A micro servo's output shaft turns the horn, the angle sensor and the end stop. Datum: on its axis at the wheel's underside, z up.

- Drive: 10-tooth pinion, module 0.3, 20°, shift +0.4, 4.95 mm away, z −0.25 to 3; reduction 2.3:1.
- Beside the shaft, two 7.24 mm wheels on the pinion's axis, between z −3.85 and −0.25.
- Ball bearing: 4 mm bore, z 3.25 to 5.25.
- Bush: 2 mm bore, z −10.8 to −7.8.
- Sensor rotor: D bore 1.57 mm, 1.27 across the flat, from z −11.6 down.
- Stop faces: 95° either side of centre, 2.15 to 3.6 mm radius, z −7.8 to −4.7.
- Horn: 15-tooth spline, 3.9 mm across, M2 screw, top z 10; case hole 4.2 mm, up to z 6.9.

Stall is 0.47 N m with 47 N of side pull. Greased, dry use; 200,000 a year.

At stall the teeth carry 470 / 3.45 = 136 N. A 3 mm face at module 0.3 gives 136 / (3 × 0.3) = 151 MPa before the tooth's form factor multiplies it, so the wheel is case-hardened 16MnCr5. At this volume metal injection moulding forms the 23 teeth, spline and stop rib together, with no joint in the torque path.

The neighbouring wheel passes 1.33 mm from the axis, which limits the stem to 2.4 mm. A drafted rib, 1.6 mm wide at the wheel, runs down it to meet the stop faces. The wheel is cored from below, 4.3 mm across and 1.5 mm deep.

The bearing seat is 4.005 mm for a light press. The journal has 0.015 mm of play in the bush. Sintering holds about ±0.3%, which is ±0.012 mm on the seat, so both are ground to size after hardening. The D end is 0.03 mm larger than the rotor's bore, so the sensor has no lost motion. The M2 thread is 4 mm deep.

The model, in CadQuery:

```python
"""Output gear. Wheel, shaft, stop tab and spline in one. Origin: on the axis, at the wheel's underside."""

import math
import cadquery as cq

WALL = 0.8
DRAFT = 0.6
SLOPE = math.tan(math.radians(DRAFT))
FLOOR_R = 0.2
FINE_LEAD = 0.15
CAP_Z = 10.8
STAGES = [(0.2, 9, 35, 0.5), (0.2, 10, 35, 0.5), (0.2, 12, 33, 0.8), (0.2, 10, 35, 1.8), (0.3, 10, 23, 3.0)]
PRESSURE_ANGLE = 20
SHIFT = 0.4
BACKLASH = [0.04, 0.04, 0.035, 0.02, 0.03]
WHEEL_GAP = 0.25
END_FLOAT = 0.15  # of each stack of two gears
END_PLAY = END_FLOAT / 3  # at each thrust face of a stack
DECK_Z, PAD_H = -0.8, 0.05  # the body's gear deck
WHEEL_Z = [DECK_Z + PAD_H + END_PLAY + WHEEL_GAP * k + sum(stage[3] for stage in STAGES[:k]) for k in range(4)]
BEARING_BORE = 4.0
BEARING_PRESS = 0.005
COLLAR_D = 4.8  # shoulder for the inner ring
OUTPUT_Z = WHEEL_Z[3] + STAGES[3][3] + WHEEL_GAP  # underside of the output wheel
BEARING_Z = OUTPUT_Z + STAGES[4][3] + WHEEL_GAP
SPLINE_TEETH, SPLINE_D, SPLINE_ROOT, SPLINE_L, SPLINE_CHAMFER = 15, 3.9, 3.45, 1.8, 0.15  # 15T micro servo horn
SPLINE_TOP = CAP_Z + 3.1
NECK_D = 3.4
HORN_THREAD, HORN_PITCH, HORN_CHAMFER, HORN_DEPTH, HORN_DRILL_DEPTH = 2.0, 0.4, 0.05, 4.0, 5.2  # M2 horn screw
STEM_D, RECESS_D, RECESS_H = 2.4, 4.3, 1.5  # the wheel is cored from below, round the stem
TAB_R = 3.45
TAB_W = 1.6
TAB_H = 3.0
TAB_Z = DECK_Z - TAB_H
OUTPUT_FLOAT = 0.1  # the ball bearing locates the output; a hard push on the horn sets it down on the bush
WELL_Z = TAB_Z - OUTPUT_FLOAT
BUSH_BORE = 2.0
BUSH_L = 3.0
BUSH_Z = WELL_Z - BUSH_L
JOURNAL_PLAY = 0.015  # a quarter of what the potentiometer's rotor can follow, so that the bush takes all side load
DRIVE_D = 1.6
DRIVE_FLAT = 1.3
DRIVE_DEPTH = 1.9
POT_Z = BUSH_Z - WALL


def polar(radius, angle):
    return radius * math.cos(angle), radius * math.sin(angle)


def tip_diameter(module, teeth, shift):
    return module * (teeth + 2 + 2 * shift)


def root_diameter(module, teeth, shift):
    return module * (teeth - 2.5 + 2 * shift)


def gear_outline(module, teeth, shift, thinning=0.0):
    """Involute teeth with full round roots, tangent to both flanks. A tooth points along +x."""
    alpha = math.radians(PRESSURE_ANGLE)
    base = module * teeth / 2 * math.cos(alpha)
    tip, root = tip_diameter(module, teeth, shift) / 2, root_diameter(module, teeth, shift) / 2

    def half(radius):
        roll = math.acos(min(1, base / radius))
        return (math.pi / 2 + 2 * shift * math.tan(alpha) - thinning / module) / teeth + math.tan(alpha) - alpha - math.tan(roll) + roll

    gap = math.pi / teeth - half(base)
    foot = root * math.cos(gap) / (1 - math.sin(gap))
    radii = [base + (tip - base) * k / 4 for k in range(5)]
    pitch = 2 * math.pi / teeth
    outline = cq.Workplane("XY").moveTo(*polar(foot, -half(base)))
    for k in range(teeth):
        middle = k * pitch
        outline = (
            outline.lineTo(*polar(base, middle - half(base)))
            .spline([polar(r, middle - half(r)) for r in radii[1:]], includeCurrent=True)
            .threePointArc(polar(tip, middle), polar(tip, middle + half(tip)))
            .spline([polar(r, middle + half(r)) for r in radii[-2::-1]], includeCurrent=True)
            .lineTo(*polar(foot, middle + half(base)))
            .threePointArc(polar(root, middle + pitch / 2), polar(foot, middle + pitch - half(base)))
        )
    return outline.close()


def wheel_outline(stage):
    module, _, teeth, _ = STAGES[stage]
    return gear_outline(module, teeth, -SHIFT, thinning=BACKLASH[stage])


def tapered(radius, start, end):
    """A round that narrows downwards by the draft, with this radius at the wheel's underside."""
    return cq.Workplane(
        obj=cq.Solid.makeCone(radius + start * SLOPE, radius + end * SLOPE, end - start, cq.Vector(0, 0, start))
    )


def output_steps():
    """The output's diameters from the lower end up: (diameter, from, to), measured from the wheel's underside."""
    wheel = tip_diameter(STAGES[4][0], STAGES[4][2], -SHIFT)
    ends = [POT_Z - DRIVE_DEPTH, BUSH_Z, TAB_Z, OUTPUT_Z, OUTPUT_Z + STAGES[4][3], BEARING_Z, CAP_Z + FINE_LEAD, SPLINE_TOP - SPLINE_L, SPLINE_TOP]
    sizes = [DRIVE_D, BUSH_BORE - JOURNAL_PLAY, STEM_D, wheel, COLLAR_D, BEARING_BORE + BEARING_PRESS, NECK_D, SPLINE_D]
    names = ["drive", "journal", "stem", "wheel", "collar", "seat", "neck", "spline"]
    return {name: (d, a - OUTPUT_Z, b - OUTPUT_Z) for name, d, a, b in zip(names, sizes, ends, ends[1:])}


steps = output_steps()


def cylinder(name):
    d, start, end = steps[name]
    return cq.Workplane("XY", origin=(0, 0, start)).circle(d / 2).extrude(end - start)


recess = cq.Workplane(obj=cq.Solid.makeCone(RECESS_D / 2, RECESS_D / 2 - RECESS_H * SLOPE, RECESS_H))
wheel = wheel_outline(4).extrude(steps["wheel"][2]).cut(recess)
journal = cylinder("journal").faces("<Z").edges().chamfer(FINE_LEAD)
seat = cylinder("seat").faces(">Z").edges().chamfer(FINE_LEAD)

# spline grooves
groove = (SPLINE_D - SPLINE_ROOT) / 2
grooves = (
    cq.Workplane("XY", origin=(0, 0, steps["spline"][1]))
    .polarArray(SPLINE_ROOT / 2 + groove, 0, 360, SPLINE_TEETH)
    .circle(groove)
    .extrude(SPLINE_L)
)
spline = cylinder("spline").faces(">Z").edges().chamfer(SPLINE_CHAMFER).cut(grooves)

# stem and stop tab; the tab's draft is that of the stop faces
low = steps["stem"][1]
wide, narrow = TAB_W / 2 + RECESS_H * SLOPE, TAB_W / 2 + low * SLOPE
tab = (
    cq.Workplane("YZ")
    .polyline([(-narrow, low), (narrow, low), (wide, RECESS_H), (-wide, RECESS_H)])
    .close()
    .extrude(-2 * TAB_R)
    .intersect(tapered(TAB_R, low, RECESS_H))
)
around = cq.Workplane("XY").circle(2 * TAB_R).circle(RECESS_D / 2 + FLOOR_R).extrude(RECESS_H)
stem = tapered(STEM_D / 2, low, RECESS_H).union(tab).cut(around)

# D that drives the potentiometer, with a lead-in all round
flat_x = DRIVE_FLAT - DRIVE_D / 2
flat_y = math.sqrt((DRIVE_D / 2) ** 2 - flat_x**2)
drive = (
    cq.Workplane("XY", origin=(0, 0, steps["drive"][1]))
    .moveTo(flat_x, flat_y)
    .threePointArc((-DRIVE_D / 2, 0), (flat_x, -flat_y))
    .close()
    .extrude(steps["drive"][2] - steps["drive"][1])
    .faces("<Z")
    .edges()
    .chamfer(FINE_LEAD)
)

gear = (
    wheel.union(cylinder("collar"))
    .union(seat)
    .union(cylinder("neck"))
    .union(spline)
    .union(stem)
    .union(journal)
    .union(drive)
)

# hole for the horn screw
gear = (
    gear.faces(">Z")
    .workplane(origin=(0, 0, 0))
    .cskHole(HORN_THREAD, HORN_THREAD + 2 * HORN_CHAMFER, 90, HORN_DEPTH)
    .faces(">Z")
    .workplane(origin=(0, 0, 0))
    .hole(HORN_THREAD - HORN_PITCH, HORN_DRILL_DEPTH)
)

result = gear
```
